This frame carries the right-hand running gear of a tracked pool robot. Datum: the frame's inner plane, midway between the axles at axle height; x outward, y to the rear, z up, mm.

- Wheel bushes: bore 20, x 15 to 45, at y ±147. Either wheel may take 240 N at x 30.
- Ring gears: tip radius 53, outer radius 59.5, from x 5.
- Pinion bushes: 18 across, x 3 to −10, at (y, z) = (−175.3, −28.3) and (108.4, −10.4).
- Motor block: a 30.9 round boss on the rear pinion's axis, ending at x −17, to be centred by this frame. The chassis wall between them has a 36.4 hole on that axis.
- Chassis bosses: 9.4 across, reaching x 9.5, at (−147, 38), (−114, −28), (−62, 0), (62, 0), (130, −36), (140, 38).
- Track: tooth tips at z ±57.2, x 20 to 44.5; the band's inner face at z ±61, from x 12.
- Side panel: clips at y ±86, z ±52.
- Pool water and grit. 30,000 a year.

All axes must keep their places under load in water, so one injection moulding in PP-GF30 holds them.

The plate is 3 mm thick. The stub axles are hollow, about 20 mm outside and 14 mm inside, which keeps their walls even. With 240 N acting 16.7 mm from the root, the stress is 4,000 / 597 ≈ 7 MPa. Spokes carry the root's load out to the screws, and stop inside the ring gear.

One boss hole is a close 9.5 mm and sets the position. One is a slot and sets the angle. The other four have 1.2 mm more room, so scatter in six bosses cannot jam the frame.

Round the rear pinion a collar reaches inward to x −22. Its six crush ribs centre the motor block without play: each stands 0.4 mm proud of the bore, which has 0.3 mm of room round the boss, so the boss crushes it by 0.1 mm. Ribs 0.13 mm lower would clear the boss by 0.03 mm all round; nothing would be crushed, and the block could shift.

A rim round each ring gear keeps coarse grit out. Rails up to x 44 back the track, 1.8 mm inside its teeth.

The part in CadQuery (millimetres):

```python
"""Right frame. The origin is the brief's datum, but here z points outward, y up and x to the front. It is drawn as the left frame, with x to the rear, and then mirrored."""

import math
import cadquery as cq

FINE_DRAFT = 0.6
SIDES = (1, -1)  # left, right
PILOT = {2.9: 2.3, 3.5: 2.8, 4.2: 3.3}  # cored holes for thread-forming screws
CLEAR = {2.9: 3.2, 3.5: 3.9, 4.2: 4.6}
AXLE_Y, AXLE_Z, FRAME_X = 147, 68, 145
RIM_R = 61
TOOTH_H = 3.8
MODULE = 2
RING_TEETH = 54
PINION_TEETH = 14
WEB_FROM = 17
HUB_FROM = 15
HUB_TO = 45
CENTRES = MODULE * (RING_TEETH - PINION_TEETH) / 2
BRUSH_DROP, DRIVE_DROP = 45, 15  # degrees by which each pinion lies below its axle, ahead of it
BRUSH_Y, BRUSH_Z = -AXLE_Y - CENTRES * math.cos(math.radians(BRUSH_DROP)), AXLE_Z - CENTRES * math.sin(math.radians(BRUSH_DROP))
DRIVE_Y, DRIVE_Z = AXLE_Y - CENTRES * math.cos(math.radians(DRIVE_DROP)), AXLE_Z - CENTRES * math.sin(math.radians(DRIVE_DROP))
STUB_D = 20
PINION_BUSH_D = 18
SLEEVE_D = 24
SLEEVE_TO = -10.5
COLLAR_D, COLLAR_TO = 36, -22  # round each sleeve; the rear one reaches through the chassis and centres the motor block
CRUSH_RIBS, CRUSH_W, CRUSH_H = 6, 0.8, 0.3  # in a moulded pilot bore, to take up its scatter: number, width, and the bore's room round the boss
KEY = (2.4, 3, 8)  # a bush's key: depth, width and length
PLATE, CUP_R, CUP_TO, FRAME_HALF = 3, 62.6, 11, RIM_R - TOOTH_H - 1.8
RAIL_HALF, RAIL_T, RAIL_TO, CROSS_RIB = 71, 3, 44, 48  # rails back the track between the wheels
BARB = 1.5
PANEL_CLIPS, CLIP_V, CLIP_SEAT, CLIP_TOOTH = [(u, way) for u in (-86, 86) for way in SIDES], FRAME_HALF - RAIL_T, 7.5, 9
FRAME_SCREWS, FRAME_BOSS = [(-AXLE_Y, 38), (-114, -28), (-62, 0), (62, 0), (130, -36), (140, 38)], 9.5
FRAME_PILOT, FRAME_SLOT, FRAME_PLAY = FRAME_SCREWS[4], FRAME_SCREWS[1], 1.2  # one boss of the chassis places a frame and one in a slot clocks it; the others have play
BAR_HALF = 117.6
SEAL_BOSS_D = 31


def lean(height, draft=FINE_DRAFT):
    return abs(height) * math.tan(math.radians(draft))


def pad(width, length, height, r=0, draft=FINE_DRAFT):
    """A drafted block that stands on z = 0, or hangs from it if its height is negative."""
    less = lean(height, draft)
    base = cq.Sketch().rect(width, length)
    top = cq.Sketch().rect(width - 2 * less, length - 2 * less)
    if r:
        base = base.vertices().fillet(r)
        top = top.vertices().fillet(r - less)
    return cq.Workplane().placeSketch(base, top.moved(cq.Location(cq.Vector(0, 0, height)))).loft(ruled=True).val()


def post(d, height):
    """A drafted round boss or bore that stands on z = 0, or hangs from it if its height is negative."""
    way = cq.Vector(0, 0, 1 if height > 0 else -1)
    return cq.Solid.makeCone(d / 2, d / 2 - lean(height), abs(height), cq.Vector(0, 0, 0), way)


def pin(d, depth):
    """A plain hole, as a core pin leaves it."""
    return cq.Workplane().circle(d / 2).extrude(depth).val()


def turned(*profile):
    """The body of a (radius, height) profile round z."""
    return cq.Workplane("XZ").polyline(list(profile)).close().revolve(360, (0, 0, 0), (0, 1, 0)).val()


def prism(plane, corners, start, end):
    """The body of an outline on a plane, between two distances along the plane's normal."""
    return cq.Workplane(plane).workplane(offset=start).polyline(corners).close().extrude(end - start).val()


def place(body, *points, z=0):
    """Copies of a body at some points of a level."""
    return cq.Workplane("XY", origin=(0, 0, z)).pushPoints(list(points)).eachpoint(lambda loc: body.moved(loc), True)


def ring(body, radius, count):
    """Copies of a body round z."""
    return cq.Workplane().polarArray(radius, 0, 360, count).eachpoint(lambda loc: body.moved(loc), True).combine().val()


def key(d, seat, way, play=0.0):
    """The key that stands on a bush's flange, or with some play its keyway."""
    return pad(KEY[1] + play, KEY[0] + play, way * (KEY[2] + play)).translate(cq.Vector(0, d / 2 - 0.2, seat))


def seal_boss_r(x):
    """The radius of the motor block's seal boss, x from the centre line."""
    return SEAL_BOSS_D / 2 - lean(x - BAR_HALF)


def make_side_frame():
    """The left one."""
    stub = lambda z: STUB_D / 2 - lean(z - HUB_FROM)
    pinions, axles, end = [(BRUSH_Y, BRUSH_Z - AXLE_Z), (DRIVE_Y, DRIVE_Z - AXLE_Z)], [(AXLE_Y, 0), (-AXLE_Y, 0)], HUB_TO + 0.3
    thrust, reach, edge = HUB_FROM - 1.7, MODULE * RING_TEETH / 2 - 3, CLIP_V + RAIL_T / 2

    frame = (
        cq.Workplane()
        .rect(2 * AXLE_Y, 2 * FRAME_HALF)
        .extrude(PLATE)
        .pushPoints(axles)
        .circle(CUP_R)
        .extrude(PLATE)
    )
    rails = [(0, -edge), (0, edge)]
    middle = (CROSS_RIB + AXLE_Y - CUP_R + 1) / 2
    frame = (
        frame
        .union(place(pad(2 * 115, RAIL_T, CUP_TO - PLATE, draft=0.52), *rails, z=PLATE))
        .union(place(pad(2 * RAIL_HALF, RAIL_T, RAIL_TO - PLATE, draft=0.52), *rails, z=PLATE))
        .union(place(pad(2.4, 2 * edge, 20), (-CROSS_RIB, 0), (CROSS_RIB, 0), z=PLATE))
        .union(place(pad(AXLE_Y - CUP_R + 1 - CROSS_RIB, 2.4, CUP_TO - PLATE - 0.5), (-middle, 0), (middle, 0), z=PLATE))
    )

    # they carry each stub's root out to the screws, and end just inside the ring gear
    spokes = ring(pad(reach - STUB_D / 2 + 1, 2.4, FRAME_BOSS), (STUB_D / 2 + reach) / 2, 12)
    for axle in axles:
        frame = frame.union(place(spokes, axle, z=PLATE).cut(place(post(MODULE * (PINION_TEETH + 4), WEB_FROM), *pinions)))
    frame = frame.union(place(post(15, FRAME_BOSS), *FRAME_SCREWS, z=PLATE))

    cup = turned((CUP_R - 2.1, PLATE), (CUP_R, PLATE), (CUP_R - 0.15, CUP_TO), (CUP_R - 1.95, CUP_TO))
    hub = turned((0, PLATE), (15, PLATE), (14.8, thrust), (stub(thrust), thrust), (stub(end - 0.6), end - 0.6), (stub(end) - 0.6, end), (0, end))
    core = turned((0, 0), (11.6, 0), (11.4, thrust - 4.5), (10.2, thrust - 3.3), (8, thrust - 3.3), (7, thrust - 2.3), (6.7, end - 3), (4.3, end - 3), (4.1, end - 19), (0, end - 19))
    frame = (
        frame
        .union(place(cup, *axles))
        .union(place(hub, *axles))
        .cut(place(core, *axles))
        .cut(place(pin(PILOT[4.2], -17), *axles, z=end))
    )

    mouth = seal_boss_r(FRAME_X + COLLAR_TO) + CRUSH_H
    for at, collar in zip(pinions, (SLEEVE_TO, COLLAR_TO)):
        frame = frame.union(place(turned(
            (mouth - lean(COLLAR_TO), 0),
            (COLLAR_D / 2, 0),
            (COLLAR_D / 2 - lean(collar), collar + 0.5),
            (COLLAR_D / 2 - 0.7, collar),
            (mouth + 0.6, collar),
            (mouth - lean(COLLAR_TO - collar), collar + 0.8),
        ), at))
    tip = lambda z: (seal_boss_r(FRAME_X + z) - 0.1, z)  # the boss crushes each rib by 0.1
    rib = prism("XZ", [tip(0), (mouth + 0.4, 0), (mouth + 0.4, COLLAR_TO + 0.6), tip(COLLAR_TO + 1.8)], -CRUSH_W / 2, CRUSH_W / 2)
    frame = (
        frame
        .union(place(ring(rib, 0, CRUSH_RIBS), pinions[1]))
        .union(place(post(SLEEVE_D, SLEEVE_TO), *pinions))
        .cut(place(post(PINION_BUSH_D, SLEEVE_TO - PLATE), *pinions, z=PLATE))
        .cut(place(key(PINION_BUSH_D, PLATE, -1, 0.2), *pinions))
    )

    for at in FRAME_SCREWS:
        if at == FRAME_SLOT:
            seat = pad(9.5 + FRAME_PLAY, 9.5, FRAME_BOSS, 4.7)
        else:
            seat = post(9.5 + FRAME_PLAY * (at != FRAME_PILOT), FRAME_BOSS)
        frame = frame.cut(place(seat, at)).cut(place(pin(CLEAR[4.2] + 0.7 * (at != FRAME_PILOT), FRAME_BOSS + PLATE), at))

    for u, way in PANEL_CLIPS:  # teeth for the panel's clips, each over a window
        tooth = [(CLIP_V + 1, CLIP_SEAT), (CLIP_V - BARB - 0.2, CLIP_SEAT), (CLIP_V - BARB - 0.2, CLIP_SEAT + 0.6), (CLIP_V + 0.1, CUP_TO), (CLIP_V + 1, CUP_TO)]
        window = cq.Workplane("XY", origin=(u, way * (CLIP_V - 1.5), 0)).box(CLIP_TOOTH + 2, 3, PLATE, centered=(True, True, False))
        frame = (
            frame
            .union(cq.Workplane(obj=prism("YZ", [(way * v, z) for v, z in tooth], u - CLIP_TOOTH / 2, u + CLIP_TOOTH / 2)))
            .cut(window)
        )
    return frame


result = make_side_frame().mirror("YZ")
```
